- Pulls on the crank of a robot arm from inside a hydraulic cylinder; it is always in tension.
- Piston end: the piston is 38 mm long with a 25 mm bore that seals on the rod by an O-ring. An M24 x 2 nut, 24 mm high, holds it.
- Other end: an eye with an M24 x 2 thread, 36 mm deep, and a flat face round it.
- From the piston's face to the eye's face: 346.3 mm.
- Seals and guide bands for 34.925 mm run on the rod. With the rod fully in, the cylinder's nose ends 39 mm short of the eye's face.
- Pull: 58 kN in work, 87 kN if the pressure guard opens. Both joints are tightened to 80 kN.
- The rod must be held against turning while they are tightened.
- 800 a year.

Seals fix the diameter and ask for a hard, smooth surface. So I start from hardened and ground 34.925 mm bar, turn only the ends, and hard-chrome the running surface.

- Both ends step down to M24 x 2, and the step is the shoulder that piston and eye are drawn against. At the eye it keeps about 400 mm², so 80 kN press with 200 MPa.
- The weakest section is the 21 mm thread relief, 346 mm². It carries 231 MPa when tightened. A pull comes partly on top of that: with about a fifth of 87 kN added, the relief carries 97 kN, or 281 MPa.
- A plain 25 mm pilot, 31 mm long, centres the piston and gives its O-ring a smooth seat, clear of the thread.
- Two spanner flats, 30 mm across, lie 7 to 29 mm from the eye's shoulder. That is 10 mm outside the cylinder's nose with the rod fully in, so no seal ever runs over them.

The model, in OpenSCAD:

```openscad
// Piston rod.

$fn = 96;

SHOULDER_X = 350;
SHOULDER_Z = 675;
STOCK = 3;
PIVOT_X = -440;
PIVOT_Z = 622;
CRANK = 185;
BALANCER_LENGTH = norm([SHOULDER_X - CRANK - PIVOT_X, SHOULDER_Z - PIVOT_Z]);
ROD_NECK_LENGTH = 86;
// 240 of stroke: the robot arm's swing takes 202, and 37 more when it squeezes its end stop
ROD = 34.925;
ROD_FROM = 175;
ROD_THREAD = 24;
ROD_STUD = 32;
ROD_PILOT = 25;
ROD_FLATS = 30;
PISTON_LENGTH = 38;
PISTON_NUT = [36, 24];

ROD_LENGTH = BALANCER_LENGTH - ROD_NECK_LENGTH - ROD_FROM;
ROD_TAIL = PISTON_LENGTH + PISTON_NUT[1] + 4;
PISTON_SEAT = [
    [ROD_PILOT, 0],
    [ROD_PILOT, PISTON_LENGTH - 7],
    [ROD_THREAD, PISTON_LENGTH - 5]
];

// A thread with its relief, measured from the rod's shoulder.
function rod_stud(start, end) = [
    [ROD_THREAD - 3, start],
    [ROD_THREAD - 3, start + 5],
    [ROD_THREAD, start + 5],
    [ROD_THREAD, end - 1.5],
    [ROD_THREAD - 3, end],
    [0, end]
];

shoulder = [[ROD, -3], [ROD - 2, 0]];
piston_end = concat(shoulder, PISTON_SEAT, rod_stud(PISTON_LENGTH - 5, ROD_TAIL));
outer_end = concat(shoulder, rod_stud(0, ROD_STUD));

// A solid of revolution about z, from [diameter, z] corners.
module revolved(profile) {
    rotate_extrude()
        polygon([for (c = profile) [c[0] / 2, c[1]]]);
}

// spanner flats, outside the seals' track
module rod_cuts() {
    for (way = [-1, 1])
        translate([way * (ROD_FLATS + STOCK) / 2, 0, ROD_LENGTH - 18])
            cube([STOCK, 46, 22], center = true);
}

difference() {
    revolved(concat(
        [for (i = [len(piston_end) - 1 : -1 : 0]) [piston_end[i][0], -piston_end[i][1]]],
        [for (c = outer_end) [c[0], ROD_LENGTH + c[1]]]
    ));
    rod_cuts();
}
```
